Two light detectors stand in bores in an aluminium block, each under a foam pad. We need the cover that holds them down; it also takes the load of the screws the block hangs from.

Datum: centre of the block's upper face, 45 × 50 mm. The bores are 16 mm, at (−9, −4.5) and (9, 4.5), and the pads stand 2 mm above the face. M5 threads lie at (0, ±17). A shoulder screw goes into each; its 5.96 mm shoulder stands on your part and is tightened to a pull of 3 kN. A coil spring round each shoulder, 8.6 mm outside, presses with up to 11 N. The part above comes down to 10.5 mm from the block.

The block's position depends on the shoulders not sinking in. 150 a year, dry and dark.

The foam and the springs ask little; the screw shoulders decide this part. Each stands on a ring between 5.96 mm and the hole. With a 5.1 mm hole the ring has 7.5 mm², so 3 kN presses with 400 MPa. Aluminium or ordinary stainless sheet would yield, and the block would hang higher by as much as the shoulders sink in. A usual 5.5 mm clearance hole would push the pressure past 700 MPa.

I choose 420 stainless steel, cut by laser while soft and then hardened to 48 HRC. It needs no plating afterwards.

The plate is as large as the block, 45 × 50 mm, with 2 mm corners, so it closes both bores and squeezes both pads by their 2 mm. At 4 mm thick it stays flat between the screws and leaves 6.5 mm under the part above at its lowest. Two holes are its only features.

CAD program (CadQuery, mm):

```python
"""Tube cap."""

import cadquery as cq

SIDES = (-1, 1)
FLOAT_SCREWS = 17
BLOCK_L = 45
BLOCK_W = 50
CAP_T = 4

# hardened, as the shoulder screws stand on it
result = (
    cq.Workplane("XY")
    .box(BLOCK_L, BLOCK_W, CAP_T, centered=(True, True, False))
    .edges("|Z")
    .fillet(2)
    .faces(">Z")
    .workplane(origin=(0, 0, CAP_T))
    .pushPoints([(0, s * FLOAT_SCREWS) for s in SIDES])
    .hole(5.1)
)
```
